A thruster motor of an underwater crawler runs dry inside this part and must lose 39 W of heat through it; distances are measured backward from the thruster's mounting face. The motor is 35 mm across and lies from 34 to 82 mm. The open end goes over a head with a 44 mm shoulder at 9 mm, a spigot of 38.7 mm to 16.5 mm and 38.1 mm to 33 mm, an O-ring (35 x 2) at 21.5 mm and M3 threads at 15 mm (30°, 150°, 270°). A plastic clamp bored 50.1 mm grips the outside from 19 to 77 mm, and the cable leaves at the rear on the axis, through a penetrator with an M10 x 1.5 stem 12 mm long. Sea water presses with 0.3 MPa, and we build 20 a year.

Heat decides the inside. I turn the can from aluminium 6061 and bore a seat of 35.3 mm for the motor, 18.5 mm long, to be filled with thermal paste. Through 0.15 mm of paste at 1 W/m K, 39 W costs about 3 K; through air it would be over 100 K.

The clamp covers the seat from outside, so heat flows along the wall to the bare ends. On both sides of the seat the bore is opened to 45 mm to save weight. The 2.5 mm wall left there still conducts well, and the sea stresses it with only 3 MPa.

The mouth is 38.8 mm wide past the screw holes, so the O-ring isn't cut, and 38.2 mm where it seals. The domed crown is 14 mm thick and takes the whole penetrator stem. Hard anodising protects the outside.

The model, in build123d:

```python
"""Thruster can."""

import math
from itertools import groupby, pairwise
from typing import NamedTuple
from build123d import *

UP = (0, 0, 1)
FORE = (1, 0, 0)
FAR = (0, 1, 0)
TAP_DRILL = {3: 2.5, 4: 3.3, 5: 4.2, 6: 5, 8: 6.8, 10: 8.5}
CLEARANCE = {3: 3.4, 4: 4.5, 5: 5.5, 6: 6.6, 8: 9}
SUNK_HEAD = 2.24  # ISO 10642 head, in diameters
DRIVE_D = 44
DRIVE_BORE = 38.2
MOUTH_BORE = 38.8
MOUTH_L = 8.5
HEAD_BODY = -9
THRUSTER_MOTOR_D = 35
TUBE_SCREW_Z = -15
PORT = 10
CAN_D, CAN_DOME, CAN_TOP, CAN_FLOOR, CAN_NECK = 50, -82, -104, -90, -19
CAN_SEAT, CAN_SEAT_LEAD, CAN_SEAT_PLAY = (-68, -48), 1.5, 0.3  # the motor's case lies here in thermal paste, and gives its heat to the water
CAN_RECESS_D, CAN_RECESS_ENDS = 45, (-84, -35)  # takes weight out of the wall on both sides of the seat


def frame(origin, z=UP, x=None):
    """A place with its z axis along z."""
    return Location(Plane(origin, x_dir=x or (FAR if abs(Vector(z).X) > 0.99 else Vector(FORE) - Vector(z) * Vector(z).X), z_dir=z))


def polar(r, degrees, z=0):
    return (r * math.cos(math.radians(degrees)), r * math.sin(math.radians(degrees)), z)


class Drilled(NamedTuple):
    """A hole from the point at; depth is that of its full diameter."""

    at: tuple
    along: tuple
    d: float
    depth: float
    blind: bool = False
    tap: float = 0
    thread: float = 0
    sink: float = 0
    ream: bool = False

    @property
    def mouth(self):
        return frame(self.at, -Vector(self.along))

    @property
    def point(self):
        return self.d / 2 / math.tan(math.radians(59))


def plain(d, spots, along, depth, **more):
    return [Drilled(at, along, d, depth, **more) for at in spots]


def sunk(m, spots, along, depth, deeper=0):
    return plain(CLEARANCE[m], spots, along, depth, sink=SUNK_HEAD * m + 2 * deeper)


def tapped_through(m, spots, along, depth):
    return plain(TAP_DRILL[m], spots, along, depth, tap=m, thread=depth)


def radial(kind, m, d, z, angles, depth, **more):
    return [kind(m, [polar(d / 2, a, z)], polar(-1, a), depth, **more)[0] for a in angles]


def section(*runs):
    """The half section of a round piece from runs of (diameter, z); a third number is the radius of an arc that ends there."""
    outer, inner = runs if len(runs) > 1 else (runs[0], [(0, runs[0][0][1]), (0, runs[0][-1][1])])
    with BuildSketch(Plane.XZ) as sketch:
        with BuildLine():
            for a, b in [*pairwise(outer), *pairwise(inner), (outer[0], inner[0][:2]), (outer[-1], inner[-1][:2])]:
                ends = (a[0] / 2, a[1]), (b[0] / 2, b[1])
                if len(b) > 2:
                    RadiusArc(*ends, -b[2])
                elif math.dist(*ends) > 1e-6:
                    Line(*ends)
        make_face()
    return sketch.sketch


def groove(root, z0, z1, outside):
    revolve(section([(outside + 1, z0), (outside + 1, z1)], [(root, z0), (root, z1)]), Axis.Z, mode=Mode.SUBTRACT)


def recess(d, z0, z1):
    revolve(section([(d, z0), (d, z1)]), Axis.Z, mode=Mode.SUBTRACT)


def drill(holes):
    for _, alike in groupby(holes, key=lambda hole: hole[2:]):
        alike = list(alike)
        h = alike[0]
        mouth = h.tap or h.d
        run = [(0, -h.depth - h.point), (h.d, -h.depth)] if h.blind else [(mouth, -h.depth)]
        run += [(h.d, -h.thread), (mouth, -h.thread)] if h.blind and h.tap else []
        run += [(mouth, (mouth - h.sink) / 2), (h.sink, 0)] if h.sink else [(mouth, 0)]
        with BuildPart(mode=Mode.PRIVATE) as bit:
            revolve(section(run), Axis.Z)
        with Locations(*[hole.mouth for hole in alike]):
            add(bit.part, mode=Mode.SUBTRACT)


def turned(*runs, holes=(), grooves=(), recesses=()):
    """A round piece from its outside and its bore, with grooves, recesses in the bore and holes."""
    with BuildPart() as piece:
        revolve(section(*runs), Axis.Z)
        for ring in grooves:
            groove(*ring, max(d for d, *_ in runs[0]))
        for ring in recesses:
            recess(*ring)
        drill(holes)
    return piece.part


TUBE_SCREW_ANGLES = (30, 150, 270)
SUNK_ON_ROUND = 0.4
MOUTH = [(MOUTH_BORE + 1, 0), (MOUTH_BORE, 1), (MOUTH_BORE, MOUTH_L), (DRIVE_BORE, MOUTH_L + 1)]  # diameter, depth
HEAD_MOUTH = [(d, HEAD_BODY - depth) for d, depth in MOUTH[::-1]]
TUBE_HEAD_HOLES = radial(sunk, 3, DRIVE_D, TUBE_SCREW_Z, TUBE_SCREW_ANGLES, 4, deeper=SUNK_ON_ROUND)
CAN_DOME_R = CAN_DOME - CAN_TOP - 4
CAN_OUT = [(CAN_D - 2 * CAN_DOME_R, CAN_TOP), (CAN_D, CAN_TOP + CAN_DOME_R, CAN_DOME_R), (CAN_D, CAN_NECK - 4), (DRIVE_D, CAN_NECK - 1), (DRIVE_D, HEAD_BODY)]
CAN_SEAT_D = THRUSTER_MOTOR_D + CAN_SEAT_PLAY
CAN_IN = [(0, CAN_FLOOR), (CAN_SEAT_D, CAN_FLOOR), (CAN_SEAT_D, CAN_SEAT[1] - CAN_SEAT_LEAD), (DRIVE_BORE, CAN_SEAT[1]), *HEAD_MOUTH]
CAN_RECESSES = [(CAN_RECESS_D, *sorted(span)) for span in zip(CAN_RECESS_ENDS, CAN_SEAT)]
CAN_PORT = tapped_through(PORT, [(0, 0, CAN_TOP)], UP, CAN_FLOOR - CAN_TOP)


def cupped(bore, bottom):
    return [(0, bottom), *bore]


result = turned(CAN_OUT, cupped(CAN_IN, CAN_TOP), holes=CAN_PORT + TUBE_HEAD_HOLES, recesses=CAN_RECESSES)
```
